Between a robot base and the plastic cover over its motor we need a dust seal, 1,200 a year. The cover is removed for belt and motor work and must seal again afterwards.

Datum: the centre of the cover's rim. The rim is 105 × 130 mm with 14 mm corner radii, and its wall is 2.5 mm thick. Four M4 screws at (±31.5, ±58) pull the cover down. Round each screw the cover has a 7 mm collar that lands on the casting and leaves a gap of 1.35 mm everywhere else. The casting's face is machined flat; its opening is 89 × 105 mm, with its centre 1.5 mm from the datum toward +x, so the face is 6.5 mm wide on that side and 9.5 mm on the other.

The seal must not show outside the rim. The thin cover must not bow between screws, so keep the closing force low. Dry dust, room temperature.

A gap fixed by collars lets the seal be soft. Closed-cell foam 2 mm thick is squeezed to 1.35 mm, about a third: enough to follow a moulded rim, with little force to bow it.

The strip runs 0.2 mm inside the rim's edge, so it stays out of sight, and is 4.3 mm wide. That covers the cover's 2.5 mm wall with some to spare for placing. At each screw it widens into an ear with a 7.2 mm hole. The hole clears the collar, which must reach bare metal, and about 3 mm of foam remains round it. The ears also hold the floppy ring in place while the cover goes on.

A steel-rule die cuts outline and holes in one stroke, and at 1,200 a year its small cost is soon repaid.

The model, in build123d:

```python
"""Base gasket.

The origin is on the robot's first axis, not on the brief's datum: the centre of the rim lies at x = -138.5, y = 0. The gasket's underside is z = 0.
"""

import math
from typing import NamedTuple
from build123d import *

CLEAR = {3: 3.4, 4: 4.5, 5: 5.5, 6: 6.6}  # ISO 273 medium clearance holes


def polar(radius, angle):
    return radius * math.cos(math.radians(angle)), radius * math.sin(math.radians(angle))


def oblong(x0, x1, y0, y1, r):
    return [(x1 - r, y0 + r, r), (x1 - r, y1 - r, r), (x0 + r, y1 - r, r), (x0 + r, y0 + r, r)]


def inset(outline, by):
    return [(x, y, r - by) for x, y, r in outline]


class Cover(NamedTuple):
    """A moulded dome that rises from its rim to a flat crown. A screw is (x, y, the way that its notch opens)."""

    rim: list
    crown: list
    height: float
    fullness: float
    screws: list
    wall: float = 2.5
    slotted: tuple = ()  # the screws whose holes are slots along y

    @property
    def holes(self):
        return [(x, y) for x, y, _ in self.screws]


COVER_SCREW = 4
COVER_EDGE = 7
GASKET_T = 2
GASKET_WIDTH = 4.5
COLLAR_D = 7  # each screw draws a collar of the cover down on the casting, which sets how far the foam is squeezed
COVER_SLOT = 6  # length of the slots that take up a long cover's shrinkage and its growth with heat
BOX_RIM = oblong(-191, -86, -65, 65, 14)
BASE_COVER = Cover(BOX_RIM, oblong(-173, -104, -47, 47, 8), 10, 2.6, [(x, s * (65 - COVER_EDGE), 90 * s) for x in (-170, -107) for s in (1, -1)])


def tangents(outline):
    """Start, middle and end of each arc of an outline."""
    ways = [math.degrees(math.atan2(y1 - y0, x1 - x0) - math.acos((r0 - r1) / math.hypot(x1 - x0, y1 - y0))) for (x0, y0, r0), (x1, y1, r1) in zip(outline, outline[1:] + outline[:1])]
    sweeps = [(ways[k] - ways[k - 1]) % 360 - (360 if r < 0 else 0) for k, (_, _, r) in enumerate(outline)]
    return [[Vector(x, y) + Vector(polar(r, ways[k - 1] + sweeps[k] * t)) for t in (0, 0.5, 1)] for k, (x, y, r) in enumerate(outline)]


def wire_of(outline):
    arcs = tangents(outline)
    return Wire([edge for arc, following in zip(arcs, arcs[1:] + arcs[:1]) for edge in (Edge.make_three_point_arc(*arc), Edge.make_line(arc[2], following[0]))])


def prism(at, outline, z0, z1):
    return Solid.extrude(at.offset(z0) * Face(wire_of(outline)), at.z_dir * (z1 - z0))


def spot(at, xy, z, way=1):
    return Plane(at.from_local_coords((*xy, z)), x_dir=at.x_dir, z_dir=at.z_dir * math.copysign(1, way))


def drum(at, d, z0, z1, xy=(0, 0), end_d=None):
    """A cylinder, or a cone if it ends on another diameter."""
    foot = spot(at, xy, z0, z1 - z0)
    return Solid.make_cylinder(d / 2, abs(z1 - z0), foot) if end_d is None else Solid.make_cone(d / 2, end_d / 2, abs(z1 - z0), foot)


def notch(x, y, way, r):
    return [(x, y, r), (x + polar(20, way)[0], y + polar(20, way)[1], r + 3)]


def eyes(cover, d, z0, z1):
    """A drum on each of a cover's screws; it is oblong where the hole is a slot."""
    half = (COVER_SLOT - CLEAR[COVER_SCREW]) / 2
    return [prism(Plane.XY, [(x, y - half, d / 2), (x, y + half, d / 2)], z0, z1) if (x, y, way) in cover.slotted else drum(Plane.XY, d, z0, z1, (x, y)) for x, y, way in cover.screws]


cover = BASE_COVER

with BuildPart() as gasket:
    with BuildSketch():
        add(Face(wire_of(inset(cover.rim, -5))))
        add(Face(wire_of(inset(cover.rim, GASKET_WIDTH))), mode=Mode.SUBTRACT)
        add([Face(wire_of(notch(*screw, COLLAR_D / 2 + 3.3))) for screw in cover.screws])
        add(Face(wire_of(inset(cover.rim, 0.2))), mode=Mode.INTERSECT)
    extrude(amount=GASKET_T)
    add(eyes(cover, COLLAR_D + 0.2, 0, GASKET_T), mode=Mode.SUBTRACT)

result = gasket.part
```
